- Upper part of a hollow swinging arm that carries a control pendant over a milling machine. Six arms are built a year.
- Datum: the post's axis, and the top of the arm's hub.
- The hub is a 160 mm square block whose face lies 80 mm from the axis. The arm ends at 1,840 mm, level with the hub's top.
- Below, two upright side plates 4 mm thick complete the arm, with their outer faces 110 mm apart and their top edges 62 mm under the datum. A bottom plate closes the box. Its underside is 330 mm down at the hub, and 122 mm from 900 mm outward.
- Before the side plates are fitted, two cross plates must go in from below, and the pendant's tube endways through them. A cable runs inside.
- Load: a 45 kg pendant at 3,290 mm and a 25 kg tube centred at 2,760 mm.
- All neighbours are mild steel.

The arm is a welded box, and this is its lid with the upper part of both sides. It is one blank of 4 mm S235, bent twice into a channel 110 mm wide, 62 mm high and 1,760 mm long.

At the hub the box is 330 mm deep. Sides of that depth couldn't be folded onto a 110 mm web, because the first would strike the tool during the second bend. Legs of 62 mm clear it, and separate plates make up the depth. The open underside also lets the cross plates and tube be welded in first.

The seams under the legs lie within about 1 mm of mid-height where the box is 122 mm deep, so bending hardly loads them there.

The greatest stress comes at 900 mm, where the depth has run down to 122 mm. The moment is 45 × 9.81 × 2.39 + 25 × 9.81 × 1.86 = 1,510 N·m. With a section modulus of 66,400 mm³ this gives 23 MPa.

The model, in CadQuery:

```python
"""Arm channel. x runs outward from the post's axis; z = 0 is the floor, 3400 mm under the top of the arm's hub."""

import cadquery as cq

HUB_W = 160
HUB_Z = (2770, 3400)
ARM_W, ARM_T, ARM_SEAM, ARM_SOLE = 110, 4, 60, [(HUB_W / 2, 3070), (900, 3278), (1840, 3278)]

low = ARM_SOLE[1][1] + ARM_SEAM
length, height = ARM_SOLE[-1][0] - ARM_SOLE[0][0], HUB_Z[1] - low

# bends have an inside radius of ARM_T
inside = (
    cq.Workplane("XY", origin=(ARM_SOLE[0][0], 0, low))
    .box(length, ARM_W - 2 * ARM_T, height - ARM_T, centered=(False, True, False))
    .edges("|X and >Z")
    .fillet(ARM_T)
)
channel = (
    cq.Workplane("XY", origin=(ARM_SOLE[0][0], 0, low))
    .box(length, ARM_W, height, centered=(False, True, False))
    .edges("|X and >Z")
    .fillet(2 * ARM_T)
    .cut(inside)
)

result = channel
```
